A belt from a saw's motor to its travel transmission needs an adjustable idler, and this piece carries it on the steel deck. Measured from the deck's top and the idler's normal place, the transmission pulley is 437 mm behind and 62 mm up, and the motor pulley 113 mm ahead and 232 mm up. The idler's axis is 64 mm up. Its hub, bored for an M10 bolt, ends 14 mm inboard of the belt's plane. The motor moves back by up to 25 mm to tension other belts, and this belt must stay tight. Allow 300 N of belt tension. The motor's mount starts 109 mm inboard of the belt. Damp housing; 150 a year.

When the motor moves back 25 mm, the idler must go about 62 mm forward to keep the belt's path the same length. A level slot therefore allows 100 mm forward. It also runs 120 mm back, which frees about 31 mm of belt for fitting.

An angle of 6 mm S235, 264 mm long, gives the slot a flat wall and a foot on the deck. It is laser-cut, bent once at 8 mm inside radius and zinc plated. The foot turns inboard, away from the belt, and ends 37 mm short of the motor's mount.

With the motor fully back, the belt lifts the idler with almost 300 N, 56 mm outboard of the foot's two M8 bolts: 17 N·m. If the 35 mm of steel beside one bolt hole takes it all, that is about 80 MPa.

The part in CadQuery (millimetres):

```python
"""Idler bracket. x runs forward from the idler's normal place and z up from the deck's top.
y runs outboard from the saw's centreline, which lies 232 mm inboard of the belt's plane."""

import cadquery as cq

PLATE = 6
PLATE_R = 8
CLEAR = {6: 6.6, 8: 9, 10: 11, 12: 13.5, 14: 15.5}
DECK = 305
DRIVE_Y = 232
IDLER_AT = (343, 369)
IDLER_SLIDE = (-120, 100)
IDLER_BOLTS = [(IDLER_AT[0] + slide, DRIVE_Y - 56) for slide in IDLER_SLIDE]

y, z = DRIVE_Y - 14, IDLER_AT[1] - DECK
travel = IDLER_SLIDE[1] - IDLER_SLIDE[0]
bend = PLATE_R + PLATE  # outside radius

bracket = (
    cq.Workplane("YZ", origin=(IDLER_SLIDE[0] - 22, 0, 0))
    .moveTo(y - 58, 0)
    .lineTo(y - bend, 0)
    .tangentArcPoint((y, bend), relative=False)
    .lineTo(y, z + 26)
    .lineTo(y - PLATE, z + 26)
    .lineTo(y - PLATE, bend)
    .tangentArcPoint((y - bend, PLATE), relative=False)
    .lineTo(y - 58, PLATE)
    .close()
    .extrude(travel + 44)
)

idler_slot = (
    cq.Workplane("XZ", origin=(sum(IDLER_SLIDE) / 2, y, z))
    .slot2D(travel + CLEAR[10], CLEAR[10])
    .extrude(PLATE)
)

bolt_holes = (
    cq.Workplane("XY")
    .pushPoints([(bolt_x - IDLER_AT[0], bolt_y) for bolt_x, bolt_y in IDLER_BOLTS])
    .circle(CLEAR[8] / 2)
    .extrude(PLATE)
)

result = bracket.cut(idler_slot).cut(bolt_holes)
```
